- Left side of a toaster's heated chamber, carrying belt, heaters, chute, drive and feed deck. 1,500 a year.
- Inner face x -137. Points are y/z from back and counter.
- Skins' inner faces: front leans 15° through -436/457; rear y -1, 30° above z 303; deck top z 329, underside 9° through -703/264.
- Drive bush -146/298; idler bush -654/298, ±4 travel; collars 22 mm, M4 ±22.
- Heater tubes (800 °C), 8 mm, over 190 mm at -310/298, -310/378; M4 ±110.
- Rivets: column -439.3/402, -466.6/300, -492.1/205, -522.9/90, -480/36; roof -100, -255, -410/403; base -50, -180, -310/36.
- M4: ledge -255, -440, -625/271; rods -186, -500, -605/304.7; motor -146±42/183.7±18; plate -320±99/159±58; earth -200/70; shield -412/338, -210/338, -100/385.
- Chute pins -393.6/46.4, -152.9/130.9; probe -160/355; beam -570/321, bracket -642, -662/321.
- Rear screws x -148, z 75, 240; reset x -170, z 170; deck screws x -151, y -535, -660.
- Nose rests here, under 150 N at y -707.

Nearly everything in the toaster takes its place from this wall, so it is one sheet: 1.5 mm 304 stainless, with all holes cut in one laser program. That places the drive shaft and the heaters without adjustment.

The sheet runs forward to y -721. Its last 21 mm is a tongue 30 mm deep, on which the nose rests. With 150 N at its tip, the tongue sees 150 × 21 / 225 = 14 MPa. At the front skin the wall is about 98 mm deep and sees 150 × 225 / 2,400 = 14 MPa.

The drive bush's collar sits in a 22.3 mm round hole, which sets the shaft square. The idler's hole is a slot with 8 mm of travel. The heater tubes pass through 11 mm slots.

Three flanges are folded outward: two at the rear and one under the deck. The lower rear one is 58 mm wide, to reach the reset button. Black oxide follows, with the earth point masked so that it stays bare metal.

The model, in CadQuery:

```python
"""Left wall. x = 0 is its inner face, which stands at x -137 in the toaster; y and z are the toaster's."""

import cadquery as cq
from math import cos, radians, sin, tan

SKIN, PLATE = 1, 1.5  # outer panels, chassis
SIDES = (-1, 1)
HEIGHT, FLOOR, TOP_DEPTH = 457, 25, 437
LEAN, TOE = 15, 22  # the front's angle, and the radius at its foot
CHAMFER, KNEE = 30, 303  # the rear slope's angle, and the height where it begins
FLANGE = 18
CHAMBER = 137
HEADER_DROP = 94
JAMB = 15
WALL_TOP = 415
ROOF_Z = 392
BASE_Y = -180
SHIELD_POSTS = [(-412, 338), (-210, 338), (-100, 385)]
DECK_TOP = 330
DECK_SLOPE = 9
SEAM = -703
NOSE_BOTTOM = 263
TONGUE, TONGUE_DEPTH, TONGUE_R = 18, 30, 12  # each wall runs on past the seam, and the nose's top rests on it
LEDGE_Y = -440
CHUTE_SLOPE = 18
VALLEY = (-447, 49)
CHUTE_PINS = [(50, -19), (305, -13)]  # along the slope and under it
BELT_PITCH, BELT_TEETH, BELT_SPAN = 12.7, 8, 40
BELT_WIRE = 1.8
CHAIN_PITCH = 6.35
CHAIN_SPAN = 18
BELT_R = BELT_PITCH / 2 / sin(radians(180 / BELT_TEETH))
SHAFT_Z, DRIVE_Y = 298, -146
IDLER_Y = DRIVE_Y - BELT_SPAN * BELT_PITCH
MOTOR_Z = SHAFT_Z - CHAIN_SPAN * CHAIN_PITCH
BELT_TOP = SHAFT_Z + BELT_R + BELT_WIRE / 2
BUSH_COLLAR = (22, 2)
BEARING_STUDS = (-22, 22)
TAKE_UP = 8
TIE_D = 8
TIE_Y = (-186, -500, -605)
GUIDE_D = 5
GUIDE_Z = BELT_TOP - BELT_WIRE - GUIDE_D / 2
TIE_Z = GUIDE_Z - (GUIDE_D + TIE_D) / 2
HEATER_Y, HEATER_Z = -310, (SHAFT_Z, 378)
HEATER_D = 8
HEATER_PITCH = 38
HEATER_STUDS = (-110, 110)
BRACKET_STUDS = (84, 36)
RACK, RACK_AT = (178, 146, 20), (-320, 159)  # the equipment plate
CUT_OUT_AT, CUT_OUT_FLANGE = (-170, 170), 58  # x and z on the left wall's rear flange
PROBE_AT, EARTH_AT, BEAM_AT = (-160, 355), (-200, 70), (-570, 321)  # the earth stud lies under the chute, where the wall stays cool
SENSOR_STUDS = (-92, -72)
SENSOR_HOLE = 8.2
CLEAR_M4 = 4.5
RIVET_HOLE = 4.2
STUD_HOLE = 4
CLINCH_HOLE, STANDOFF_HOLE = {4: 5.4, 6: 8.7}, {3: 4.2, 4: 7.1, 5: 7.1}
X, Y = cq.Vector(1, 0, 0), cq.Vector(0, 1, 0)
SOFFIT = cq.Plane(origin=(0, SEAM, NOSE_BOTTOM), xDir=(1, 0, 0),
                  normal=(0, -sin(radians(DECK_SLOPE)), -cos(radians(DECK_SLOPE))))
SLIDE = cq.Plane(origin=(0, *VALLEY), xDir=(1, 0, 0),
                 normal=(0, -sin(radians(CHUTE_SLOPE)), cos(radians(CHUTE_SLOPE))))


def front(z, inset=0):
    """(y, z) on the leaning front, or inset behind it."""
    return -TOP_DEPTH - (HEIGHT - z) * tan(radians(LEAN)) + inset / cos(radians(LEAN)), z


def back(z, inset=0):
    """(y, z) on the rear chamfer, or inset under it."""
    return (KNEE - z) * tan(radians(CHAMFER)) - inset / cos(radians(CHAMFER)), z


def soffit(y, inset=0):
    """(y, z) on the deck's sloping underside, or inset above it."""
    return y, NOSE_BOTTOM + (SEAM - y) * tan(radians(DECK_SLOPE)) + inset / cos(radians(DECK_SLOPE))


def arm_root(behind, above):
    """(y, z) where the deck's underside meets the front."""
    y = SEAM
    for _ in range(8):
        y = front(soffit(y, above)[1], behind)[0]
    return soffit(y, above)


def grid(width, height):
    return [(i * width / 2, j * height / 2) for i in SIDES for j in SIDES]


RIVET_IN = 11  # from the fold
COLUMN_RIVETS = [front(z, SKIN + RIVET_IN) for z in (402, 300, 205, 90)] + [(-480, FLOOR + RIVET_IN)]
BASE_RIVETS = [(BASE_Y + d, FLOOR + RIVET_IN) for d in (-130, 0, 130)]
ROOF_RIVETS = [(y, ROOF_Z + RIVET_IN) for y in (-100, -255, -410)]
LEDGE_STUDS = [(LEDGE_Y + d, NOSE_BOTTOM + 8) for d in (-185, 0, 185)]
RACK_FEET = (RACK[0] + 20, RACK[1] - 30)
RIVETS = COLUMN_RIVETS + ROOF_RIVETS
PINS = [SLIDE.toWorldCoords((0, *p)).toTuple()[1:] for p in CHUTE_PINS]
BEARINGS = [(y + d, SHAFT_Z) for y in (DRIVE_Y, IDLER_Y) for d in BEARING_STUDS]
STUDS = {"bearing": BEARINGS, "motor": [(DRIVE_Y + u, MOTOR_Z + v) for u, v in grid(*BRACKET_STUDS)],
         "rack": [(RACK_AT[0] + u, RACK_AT[1] + v) for u, v in grid(*RACK_FEET)], "heater": [(HEATER_Y + d, z) for z in HEATER_Z for d in HEATER_STUDS],
         "earth": [EARTH_AT], "sensor": [(BEAM_AT[0] + d, BEAM_AT[1]) for d in SENSOR_STUDS]}
WALL_STUDS = sum(STUDS.values(), [])
ARM_SCREWS_Y = (-535, -660)
ARM_SCREW_X = 151
WALL_SCREW = 11
WALL_SCREWS_Z = (75, 240)


def flange(body, a, b, out, up, t, leg, relief=1.5):
    """Folds the edge from a to b, which faces out, toward up; a relief is cut at each end."""
    a, b, along = cq.Vector(*a), cq.Vector(*b), out.cross(up)
    plane = cq.Plane(origin=a if (b - a).dot(along) > 0 else b, xDir=out, normal=along)
    root, length = 2 * t + t / 2, (b - a).Length
    notch = (
        cq.Workplane(plane)
        .workplane(offset=-relief)
        .moveTo(-root / 2, t / 2)
        .rect(root, t)
        .extrude(length + 2 * relief)
    )
    strip = (
        cq.Workplane(plane)
        .moveTo(-root, 0)
        .lineTo(-2 * t, 0)
        .tangentArcPoint((2 * t, 2 * t))
        .lineTo(0, leg)
        .lineTo(-t, leg)
        .lineTo(-t, 2 * t)
        .tangentArcPoint((-t, -t))
        .lineTo(-root, t)
        .close()
        .extrude(length)
    )
    return body.cut(notch).union(strip)


def pierce(body, plane, points, d):
    return body.cut(cq.Workplane(plane).pushPoints(points).circle(d / 2).extrude(3.5, both=True))


out, end, top = -X, SEAM + 3, DECK_TOP - SKIN
lintel = HEIGHT - HEADER_DROP * cos(radians(LEAN))

wall = (
    cq.Workplane("YZ")
    .polyline([
        (-SKIN, FLOOR), (-SKIN, KNEE - 5), back(WALL_TOP, 4), front(WALL_TOP, SKIN), front(lintel, SKIN), front(lintel, SKIN + JAMB),
        front(top, SKIN + JAMB), (SEAM - TONGUE, top), (SEAM - TONGUE, top - TONGUE_DEPTH), (end, top - TONGUE_DEPTH),
        soffit(end, SKIN), arm_root(SKIN, SKIN), front(FLOOR, SKIN),
    ])
    .close()
    .extrude(-PLATE)
)
wall = wall.edges("|X").edges("<Y").fillet(TONGUE_R)
wall = wall.edges("|X").edges("<Z").edges("<Y").fillet(TOE)

wall = wall.cut(
    cq.Workplane("YZ")
    .pushPoints([(IDLER_Y, SHAFT_Z)])
    .slot2D(TAKE_UP + BUSH_COLLAR[0] + 1, BUSH_COLLAR[0] + 1)
    .extrude(PLATE, both=True)
)
wall = wall.cut(
    cq.Workplane("YZ")
    .pushPoints([(HEATER_Y, z) for z in HEATER_Z])
    .slot2D(5 * HEATER_PITCH + HEATER_D + 3, HEATER_D + 3)
    .extrude(PLATE, both=True)
)
holes = [
    ([(DRIVE_Y, SHAFT_Z)], BUSH_COLLAR[0] + 0.3),  # centres the bush's collar, which sets the drive shaft square
    (RIVETS + BASE_RIVETS, RIVET_HOLE),
    (WALL_STUDS, STUD_HOLE),
    (PINS, STANDOFF_HOLE[5]),
    ([(y, TIE_Z) for y in TIE_Y] + LEDGE_STUDS, CLEAR_M4),
    ([PROBE_AT], CLINCH_HOLE[6]),
    ([BEAM_AT], SENSOR_HOLE),
    (SHIELD_POSTS, STANDOFF_HOLE[4]),
]
for points, d in holes:
    wall = pierce(wall, "YZ", points, d)

for low, high, leg in ((55, 205, CUT_OUT_FLANGE), (215, 285, FLANGE)):
    wall = flange(wall, (0, -SKIN, low), (0, -SKIN, high), Y, out, PLATE, leg)
wall = pierce(wall, "XZ", [(CHAMBER + CUT_OUT_AT[0], CUT_OUT_AT[1])], 10.2)
wall = flange(wall, (0, *soffit(-515, SKIN)), (0, *soffit(-685, SKIN)), SOFFIT.zDir, out, PLATE, 22)

wall = pierce(wall, "XZ", [(-WALL_SCREW, z) for z in WALL_SCREWS_Z], CLINCH_HOLE[4])
for y in ARM_SCREWS_Y:
    plane = cq.Plane(origin=(CHAMBER - ARM_SCREW_X, *soffit(y)), xDir=(1, 0, 0), normal=SOFFIT.zDir)
    wall = pierce(wall, plane, [(0, 0)], CLINCH_HOLE[4])

result = wall
```
